- Closes the rear of a motorised tilt joint and carries the free side of the tilting head on a bearing.
- Datum: the joint's axis, from the face of a 64 mm bearing shield, outward.
- It enters the joint housing's 64.02 mm bore, whose mouth is at 23.5 mm, and must press the shield home.
- Four screws run through it into M3 threads beyond the shield, on a 28.5 mm radius at 45°.
- A brake and encoder, 48 mm across, stand 17.5 mm out from the shield.
- Their leads, up to 2.5 mm thick, leave radially on one side at 5 and 16 mm, each 4 mm off centre.
- A 20 × 32 × 7 mm bearing spans 25.9 to 32.9 mm. The swinging arm's inner face is at 25.5 mm.
- Load: at most the head's whole weight, 80 N.
- One a year.

Cover, clamp and pivot share one axis, so I turn them as one piece of 6061. The bearing journal then runs true to the rim that fits the housing.

The rim is 63.98 mm across, a sliding fit in the bore. Its 49 mm cavity is 18 mm deep and clears brake and encoder by 0.5 mm all round and at the floor. That leaves a 7.5 mm wall, wide enough for four 3.4 mm screw holes. The screws draw the rim against the shield.

The end face stops at 22 mm, so M3 cap heads end at 25 mm and miss the arm by 0.5 mm. A 23 mm shoulder continues to 25.9 mm and sets the bearing's place. The solid 20 mm journal beyond it is sized by the bearing; 80 N stresses it by less than 1 MPa.

A 14 mm notch milled through the wall lets the leads out. The cup is anodised.

The part in FreeCAD (millimetres):

```python
"""Trunnion cup. The shield's face, the brief's datum, lies at z = -33.5; outward is -z."""

import math
import FreeCAD as App
import Part
from FreeCAD import Vector

CLEAR = {2.5: 2.9, 3: 3.4, 4: 4.5, 5: 5.5, 6: 6.6, 8: 9}
SLIP_FIT = 0.02


def polar(r, angle):
    return (r * math.cos(math.radians(angle)), r * math.sin(math.radians(angle)))


def circle_of(r, count, start=0):
    return [polar(r, start + 360 * k / count) for k in range(count)]


OUTPUT_Z = 30
FRONT_RACE = (20, 32, 7)
SHIELD_D = 64
BRAKE_TOP = -33.5
SHIELD_BOLTS = circle_of(28.5, 4, 45)
CUP_BORE, CUP_FLOOR, CUP_END, CUP_NOTCH, CUP_NOTCH_R = 49, -51.5, -55.5, 14, 21
SHIELD_R = (SHIELD_D - SLIP_FIT) / 2
CUP_PROFILE = [(0, CUP_FLOOR), (CUP_BORE / 2, CUP_FLOOR), (CUP_BORE / 2, BRAKE_TOP, 0.3), (SHIELD_R, BRAKE_TOP, 0.5), (SHIELD_R, CUP_END, 0.5)]
YOKE_X = 44.5
TILT_JOINT_X = YOKE_X - OUTPUT_Z
TRUNNION_TOP = -TILT_JOINT_X - YOKE_X - 0.4
TRUNNION_END = TRUNNION_TOP - FRONT_RACE[2]
TRUNNION_PROFILE = [(11.5, CUP_END), (11.5, TRUNNION_TOP), (FRONT_RACE[0] / 2, TRUNNION_TOP), (FRONT_RACE[0] / 2, TRUNNION_END, 0.5), (0, TRUNNION_END)]


def chamfered(points):
    """The corners of a turned profile; a third number breaks that corner."""
    out = []
    for before, here, after in zip(points[-1:] + points, points, points[1:] + points[:1]):
        for other in (before, after) if len(here) > 2 else (None,):
            share = here[2] / math.dist(here[:2], other[:2]) if other else 0
            out.append(tuple(a + (b - a) * share for a, b in zip(here[:2], other or here)))
    return out


def turned(points):
    # drawn on the -y side, so that the seam falls in the lead notch
    corners = [Vector(0, -r, z) for r, z in chamfered(points)]
    face = Part.Face(Part.makePolygon(corners + corners[:1]))
    return face.revolve(Vector(0, 0, 0), Vector(0, 0, 1), 360)


def lead_notch(width, r, low, high):
    """Open to the rim on the -y side; r is the centre of its round end."""
    left, right = Vector(-width / 2, -r, low), Vector(width / 2, -r, low)
    out = Vector(0, -SHIELD_R, 0)
    round_end = Part.Arc(right, Vector(0, -r + width / 2, low), left).toShape()
    sides = [Part.LineSegment(a, b).toShape() for a, b in ((left, left + out), (left + out, right + out), (right + out, right))]
    return Part.Face(Part.Wire([round_end] + sides)).extrude(Vector(0, 0, high - low))


def joint_cup(end, notch_low):  # covers brake and encoder, and clamps the shield
    cup = turned(CUP_PROFILE + end)
    for x, y in SHIELD_BOLTS:
        cup = cup.cut(Part.makeCylinder(CLEAR[3] / 2, BRAKE_TOP - CUP_END, Vector(x, y, CUP_END)))
    cup = cup.cut(lead_notch(CUP_NOTCH, CUP_NOTCH_R, notch_low, BRAKE_TOP))
    return cup.removeSplitter()


result = joint_cup(TRUNNION_PROFILE, CUP_FLOOR)
Part.show(result)
```
